- This piece joins the forearm of a prosthetic arm to the wearer's socket.
- Datum: its axis, at the forearm's rear wall; angles from the crook of the elbow.
- Forearm wall: 5 mm thick, with a 25.3 mm centring hole and four 4.5 mm holes on a 36 mm circle at 45°, 135°, 225° and 315°. Screws come from inside the forearm.
- Socket: flat end wall 2.4 mm thick. Behind it a lock has four M4 threads, also on a 36 mm circle, at 0°, 90°, 180° and 270°. These screws go in before the forearm is fitted.
- A cable grommet, 7 mm across, sits on the forearm wall 28.8 mm from the axis and must stay clear.
- Load: 14.7 N in the hand, 254 mm ahead, plus about 0.5 kg of arm at roughly 150 mm.
- Worn daily, dry; 20 a year.

The moment is 14.7 × 0.254 + 4.9 × 0.15 = 4.5 N m. The 45° screws form two pairs 25.5 mm apart, so each pulls about 90 N. That is little for M4, but the threads carry it all day, and plastic threads would creep. Aluminium holds them directly, without inserts.

It is a turned disc 48 mm across and 6 mm thick, which leaves 1.3 mm to the grommet. An M4 × 10 screw through the 5 mm wall gets 5 mm of thread. A 25 mm spigot, 2 mm long, centres the disc in the forearm and is turned in one chucking with its seat.

The lock's four screws are countersunk from the forearm side, so their heads lie below the face that meets the wall. A 20 mm bore takes out weight. Both hole circles are drilled on the mill.

The part in FreeCAD (millimetres):

```python
"""Socket adapter. Z points toward the elbow, X toward its crook. The origin is in the middle of the disc's thickness: the forearm's wall lies from Z = -8 to -3, and the disc seats on it at Z = -3."""

import math
import FreeCAD as App
import Part
from FreeCAD import Vector


def polar(radius, angle):
    return radius * math.cos(math.radians(angle)), radius * math.sin(math.radians(angle))


def bolt_circle(radius, first):
    return [polar(radius, first + 90 * k) for k in range(4)]


M4 = 4
M4_CLEAR = 4.5
BULKHEAD = (-8, -3)
ADAPTER_D, ADAPTER_T, ADAPTER_BORE, SPIGOT_D, SPIGOT_L, ADAPTER_R = 48, 6, 20, 25, 2, 18  # four M4 on a 36 mm circle, for an arm's small lock
ADAPTER_CHAMFER, LOCK_HEAD_D = 0.5, 9.2
ADAPTER_TAPS, LOCK_TAPS = bolt_circle(ADAPTER_R, 45), bolt_circle(ADAPTER_R, 0)

seat = BULKHEAD[1]
bottom = seat - SPIGOT_L
through = ADAPTER_T + SPIGOT_L + 2

disc = Part.makeCylinder(ADAPTER_D / 2, ADAPTER_T, Vector(0, 0, seat))
disc = disc.makeChamfer(ADAPTER_CHAMFER, [e for e in disc.Edges if isinstance(e.Curve, Part.Circle)])

spigot = Part.makeCylinder(SPIGOT_D / 2, SPIGOT_L, Vector(0, 0, bottom))
spigot = spigot.makeChamfer(ADAPTER_CHAMFER, [e for e in spigot.Edges if e.BoundBox.ZMax < bottom + 0.01])

adapter = disc.fuse(spigot).removeSplitter()

adapter = adapter.cut(Part.makeCylinder(ADAPTER_BORE / 2, through, Vector(0, 0, bottom - 1)))
for x, y in ADAPTER_TAPS:
    adapter = adapter.cut(Part.makeCylinder(M4 / 2, through, Vector(x, y, bottom - 1)))
for x, y in LOCK_TAPS:
    adapter = adapter.cut(Part.makeCylinder(M4_CLEAR / 2, through, Vector(x, y, bottom - 1)))
    # 90 degree countersink, open toward the bulkhead
    adapter = adapter.cut(Part.makeCone(LOCK_HEAD_D / 2, M4_CLEAR / 2, (LOCK_HEAD_D - M4_CLEAR) / 2, Vector(x, y, seat)))

result = adapter
Part.show(result)
```
